- Air cylinder and mounting end of a small pneumatic gripper; 7 bar, 600 a year. Datum: centre of lower face, z up.
- Below, the housing: a centring flange, 15.97 diameter x 2.2, carries a U-cup 8 x 12 x 3 round an 8 mm rod. M4 screws enter 6 mm at x ±20. A 3 mm dowel, 4 high at (20, 12), only clocks.
- Inside: piston with seals for a 28 mm bore. Its bumper lands at z 6.5; its seal groove travels from z 16.9 to 26.0.
- Above: plug-in cap, bottom at z 27.9, under a DIN 472 ring (29 mm) at z 32.4.
- Adapter at z 36: M4 screws and 6 mm sleeves at x ±23.5; M3 air ports at (±12, 13.9), sealed to it by O-rings 3.5 x 1.
- Each side: thread strip 26.6 x 10 x 6.8, centre z 17.7, M4 thread 3 mm from its back, two M3 screws 19.2 apart.
- Back: two M5 air ports with 2 mm press-in throttles. Front: two 4 mm round switches, 8 apart.

The part joins a pressure bore to a crowded set of interfaces, so it is milled from 7075-T6 bar, bored and hard anodised.

The block is 55 x 38 x 36 mm. The switch slots leave 1.8 mm of wall to the bore; hoop stress there is about 0.7 x 28 / (2 x 1.8) = 5.4 MPa. The ring groove cuts that wall to 0.6 mm, but above the cap's seal.

The upper air passage is centred at z 27.3. Its lower edge, at 26.3, stays 0.3 mm above the piston seal's groove. The lower one, at z 10.5, stays below the seal's travel.

A 16 mm recess locates on the flange. The dowel's slot, 3.05 x 4.5 mm, points at the axis, so it fixes rotation without fighting that centring. A 20° cone leads the seals into the bore.

The strips sit in slots right across the sides, their floors at x ±20.5, which puts the M4 threads under the adapter's screws.

The model, in CadQuery:

```python
"""Cylinder. Origin in the middle of the face that stands on the housing."""

from math import atan2, degrees, hypot, radians, tan

import cadquery as cq

LEAD = 0.3  # lead-in of holes, and broken edges
SEAL_LEAD = 20  # degrees of the cones that seals are pushed over
KEY_PLAY = 0.05
DEPTH = 38
CORNER = 1
TIE_X, TIE_THREAD = 20, 8  # M4 screws that draw the cylinder down on the housing's whole top
DOWEL_AT = (20, 12)
DOWEL_D = 3
DOWEL_ANGLE = degrees(atan2(DOWEL_AT[1], DOWEL_AT[0]))
SEAT_D = 6
BUSH_FLANGE_D = 16
BUSH_FLANGE = 2.2
CYLINDER_W, CYLINDER_H = 55, 36
SENSOR_X, SENSOR_D, SENSOR_SINK, SENSOR_MOUTH, SENSOR_EDGE = 4, 4.1, 1.6, 3.2, 0.2  # C-slots for 4 mm round switches
SIDE_SLOT_X, SIDE_SLOT_Z, SIDE_SLOT_H = 20.5, 17.7, 10.3
BORE, BORE_FLOOR, PILOT = 28, 6.5, BUSH_FLANGE + 0.1
GLAND_D, GLAND_H, GLAND_LEAD, ROD_HOLE = 12, 3.3, 0.4, 8.4  # takes a U-cup 8 x 12 x 3
MOUTH_D = 29
RING_GROOVE_D = 30.4
RING_GROOVE_W = 1.3
RING_Z = 32.4
MOUNT_X, MOUNT_SEAT = 23.5, 2.5  # two M4 screws and 6 mm centring sleeves hold the gripper
PORT_X, PORT_THREAD, PORT_DEPTH = 12, 5, 7  # M5 main ports
PASSAGE_D, PASSAGE_L = 2, 7  # reamed from each port's floor into the bore
OPEN_PORT_Z, CLOSE_PORT_Z = 27.3, 10.5
DIRECT_Y, DIRECT_THREAD, DIRECT_SHORT, DIRECT_SEAT_D, DIRECT_SEAT = 13.9, 5, 1.5, 5.4, 0.8  # M3 direct ports
DOWEL_SLOT_L, DOWEL_SLOT_W, DOWEL_SLOT_H = 4.5, DOWEL_D + KEY_PLAY, 4.5  # it points at the axis: the bush centres the cylinder, the dowel only clocks it
NUT_SCREW_Y = 9.6
NUT_THREAD = 5.5
CLEAR = {3: 3.4, 4: 4.5}  # clearance holes
PITCH = {3: 0.5, 4: 0.7, 5: 0.8}
CORE = {3: 2.5, 4: 3.3, 5: 4.2}  # tap drills
POINT = 0.3  # height of a drill's point over its diameter
BORE_LEAD = (MOUTH_D - BORE) / 2 / tan(radians(SEAL_LEAD))  # length of the cone from the mouth into the bore
BORE_END = RING_Z - 0.1 - BORE_LEAD


def facing(point, normal):
    """A place for a hole on the face that looks along normal."""
    return cq.Location(cq.Plane(origin=point, normal=normal))


def turned(profile):
    """The solid that a half section (radius, z) sweeps about Z."""
    return cq.Workplane("XZ").polyline(profile).close().revolve(360, (0, 0, 0), (0, 1, 0)).val()


def drilled(d, depth, lead=LEAD):
    """A hole from z = 0 down, with its lead-in and the drill's point."""
    mouth = [(d / 2 + lead, 0), (d / 2, -lead)] if lead else [(d / 2, 0)]
    return turned([(0, 0), *mouth, (d / 2, -depth), (0, -depth - POINT * d)])


def seat(d, depth, lead=LEAD):
    """A flat-bottomed hole from z = 0 down, with its lead-in."""
    return turned([(0, 0), (d / 2 + lead, 0), (d / 2, -lead), (d / 2, -depth), (0, -depth)])


def through(d, length, lead=LEAD):
    """A hole from z = 0 down, with a lead-in at both ends."""
    r = d / 2
    return turned([(0, 0), (r + lead, 0), (r, -lead), (r, lead - length), (r + lead, -length), (0, -length)])


def tap_drill(m, thread):
    """How deep the core hole of a blind thread is drilled."""
    return thread + 2 * PITCH[m]


def tapped(m, thread, depth=None, lead=0.15):
    """A blind thread from z = 0 down: its major diameter, then the core hole."""
    r, core, depth = m / 2, CORE[m] / 2, depth or tap_drill(m, thread)
    return turned([(0, 0), (r + lead, 0), (r, -lead), (r, -thread), (core, -thread), (core, -depth), (0, -depth - POINT * CORE[m])])


def octagon(width, depth, corner):
    """A rectangle with its corners cut off, counterclockwise."""
    x, y = width / 2, depth / 2
    return [(x, corner - y), (x, y - corner), (x - corner, y), (corner - x, y), (-x, y - corner), (-x, corner - y), (corner - x, -y), (x - corner, -y)]


def cylinder_bore():
    """Inside of the cylinder from below: pilot, rod gland, bore, the seals' lead-in, ring groove and mouth."""
    pilot, gland, mouth, ring = BUSH_FLANGE_D / 2, GLAND_D / 2, MOUTH_D / 2, RING_GROOVE_D / 2
    return [(pilot + LEAD, 0), (pilot, LEAD), (pilot, PILOT), (gland + GLAND_LEAD, PILOT), (gland, PILOT + GLAND_LEAD / tan(radians(30))), (gland, PILOT + GLAND_H),
            (ROD_HOLE / 2, PILOT + GLAND_H), (ROD_HOLE / 2, BORE_FLOOR), (BORE / 2, BORE_FLOOR), (BORE / 2, BORE_END), (mouth, BORE_END + BORE_LEAD),
            (mouth, RING_Z), (ring, RING_Z), (ring, RING_Z + RING_GROOVE_W), (mouth, RING_Z + RING_GROOVE_W), (mouth, CYLINDER_H - LEAD), (mouth + LEAD, CYLINDER_H)]


def dowel_slot():
    """Outline of the dowel's slot in the cylinder's lower face."""
    return cq.Workplane("XY").center(*DOWEL_AT).slot2D(DOWEL_SLOT_L, DOWEL_SLOT_W, DOWEL_ANGLE)


cylinder = (
    cq.Workplane("XY")
    .polyline(octagon(CYLINDER_W, DEPTH, CORNER)).close()
    .extrude(CYLINDER_H)
    .faces("|Z").edges().chamfer(LEAD)
)

# slots of the nut strips, their long outer edges broken
cylinder = cylinder.cut(
    cq.Workplane("XY", origin=(0, 0, SIDE_SLOT_Z))
    .rarray(CYLINDER_W, 1, 2, 1)
    .box(CYLINDER_W - 2 * SIDE_SLOT_X, DEPTH, SIDE_SLOT_H)
)
cylinder = (
    cylinder.edges("|Y")
    .filter(lambda edge: abs(edge.Center().x) > SIDE_SLOT_X + CORNER and abs(edge.Center().z - SIDE_SLOT_Z) < SIDE_SLOT_H)
    .chamfer(LEAD)
)

# C-slots of the magnetic switches
for x in (-SENSOR_X, SENSOR_X):
    mouth = cq.Workplane("XY", origin=(x, -DEPTH / 2, 0))
    cylinder = (
        cylinder
        .cut(through(SENSOR_D, CYLINDER_H).moved(cq.Location((x, SENSOR_SINK - DEPTH / 2, CYLINDER_H))))
        .cut(mouth.rect(SENSOR_MOUTH, 2 * SENSOR_SINK).extrude(CYLINDER_H))
        .cut(mouth.rarray(SENSOR_MOUTH, 1, 2, 1).polygon(4, 2 * SENSOR_EDGE).extrude(CYLINDER_H))
    )

cylinder = cylinder.cut(turned([(0, 0), *cylinder_bore(), (0, CYLINDER_H)]))

for side, port_z in ((1, OPEN_PORT_Z), (-1, CLOSE_PORT_Z)):
    # the nut strip's two threads, the mounting hole above it, and the tie screw's thread
    for y in (-NUT_SCREW_Y, NUT_SCREW_Y):
        cylinder = cylinder.cut(tapped(3, NUT_THREAD).moved(facing((side * SIDE_SLOT_X, y, SIDE_SLOT_Z), (side, 0, 0))))
    mount = cq.Location((side * MOUNT_X, 0, CYLINDER_H))
    cylinder = (
        cylinder
        .cut(seat(SEAT_D, MOUNT_SEAT, 0.2).moved(mount))
        .cut(drilled(CLEAR[4], CYLINDER_H - SIDE_SLOT_Z, 0).moved(mount))
        .cut(tapped(4, TIE_THREAD).moved(facing((side * TIE_X, 0, 0), (0, 0, -1))))
    )
    # main port with its passage into the bore, and the direct port that joins it
    port = (side * PORT_X, DEPTH / 2, port_z)
    port_floor = (side * PORT_X, DEPTH / 2 - PORT_DEPTH, port_z)
    direct = (side * PORT_X, DIRECT_Y, CYLINDER_H)
    cylinder = (
        cylinder
        .cut(seat(5, PORT_THREAD, 0.15).moved(facing(port, (0, 1, 0))))
        .cut(cq.Workplane("XZ", origin=port).circle(CORE[5] / 2).extrude(PORT_DEPTH))
        .cut(drilled(PASSAGE_D, PASSAGE_L, 0.15).moved(facing(port_floor, (0, 1, 0))))
        .cut(cq.Workplane("XY", origin=direct).circle(DIRECT_SEAT_D / 2).extrude(-DIRECT_SEAT))
        .cut(tapped(3, DIRECT_THREAD, CYLINDER_H - port_z - DIRECT_SHORT).moved(cq.Location(direct)))
    )

cylinder = cylinder.cut(dowel_slot().extrude(DOWEL_SLOT_H))
cylinder = (
    cylinder.faces("<Z").edges()
    .filter(lambda edge: hypot(edge.Center().x - DOWEL_AT[0], edge.Center().y - DOWEL_AT[1]) < DOWEL_SLOT_L)
    .chamfer(LEAD)
)

result = cylinder
```
